A withdrawable circuit breaker of up to 65 kg rests in its cubicle on four studs, two on each side, 267 mm apart. Please design the stud.

It stands square on the outside of a 3 mm steel side plate, in a plain hole of 8.4 mm. The cubicle's rail has notches for a 12 mm round neck. The rail needs 5 mm of that neck next to the plate, and the stud must keep the breaker from sliding sideways off the rail. There is 42 mm of room outside the plate.

The centre of gravity lies midway between front and rear studs. If the rails are uneven, two studs carry everything: 65 × 9.81 / 2 = 320 N each, across the stud. The breaker is set down by hoist, indoors. With four in each of 2,000 breakers, we need 8,000 a year.

Three plain steps do the work. A neck of 12 mm diameter and 5 mm length lies in the notch. A head of 17 mm diameter and 3 mm thickness overlaps it by 2.5 mm all round and keeps the rail from slipping off. An M8 shank, 12 mm long, passes the 3 mm plate and leaves 9 mm for a nut. The neck's shoulder is wider than the 8.4 mm hole, so the nut clamps it square against the plate. A stud that is round all over gives a tool no hold, so it can spin with the nut instead of being clamped. The head therefore has a hexagon socket, 5 mm across flats and 4 mm deep, which the heading punch forms. It runs 1 mm into the neck, where some 3 mm of steel is left around it.

The load acts about 2.5 mm from the plate: 320 N × 2.5 mm = 0.8 Nm, or some 30 MPa in the core of an M8 thread. Soft C10C is strong enough.

At 8,000 a year the stud is worth heading. The shank is extruded, the head upset and the thread rolled. Turned from 17 mm bar, about 60% of the steel would become chips. Zinc plating suits the indoor cubicle.

CAD program (build123d, mm):

```python
"""Rail stud."""

import math
from build123d import *

RAIL_STUD = [(8, 12), (12, 5), (17, 3)]
SOCKET = (5, 4)  # across flats, depth; a key holds the stud while its nut is tightened


def outline(plane, *polygons):
    """Polygons of corners (u, v) or (u, v, radius)."""
    with BuildSketch(plane) as sketch:
        for corners in polygons:
            spots, rounds = [Vector(c[0], c[1]) for c in corners], []
            for k, (corner, spot) in enumerate(zip(corners, spots)):
                radius = corner[2] if len(corner) > 2 else 0
                back, on = (spots[k - 1] - spot).normalized(), (spots[(k + 1) % len(spots)] - spot).normalized()
                half = math.radians(back.get_angle(on)) / 2
                reach = radius / math.tan(half)
                rounds.append([spot + back * reach, spot + (back + on).normalized() * (radius / math.sin(half) - radius), spot + on * reach] if radius else [spot])
            with BuildLine():
                for k, arc in enumerate(rounds):
                    if (arc[0] - rounds[k - 1][-1]).length > 1e-6:
                        Line(rounds[k - 1][-1], arc[0])
                    if len(arc) == 3:
                        ThreePointArc(*arc)
            make_face()
    return sketch.sketch


def turned(steps, start=0, bore=0, lead=0.4):
    """Revolves steps (diameter, length) about z from start, with a lead-in at both ends."""
    corners, z = [], start
    for diameter, length in steps:
        corners += [(diameter / 2, z), (diameter / 2, z + length)]
        z += length
    (first, _), (last, _) = corners[0], corners[-1]
    if lead:
        corners = [(first - lead, start), (first, start + lead), *corners[1:-1], (last, z - lead), (last - lead, z)]
    revolve(outline(Plane.XZ, [(bore / 2, start), *corners, (bore / 2, z)]), Axis.Z)


with BuildPart() as stud:
    turned(RAIL_STUD, start=-RAIL_STUD[0][1])
    with BuildSketch(Plane.XY.offset(RAIL_STUD[1][1] + RAIL_STUD[2][1])) as socket:
        RegularPolygon(SOCKET[0] / 2, 6, major_radius=False)
    extrude(socket.sketch, -SOCKET[1], mode=Mode.SUBTRACT)

result = stud.part
```
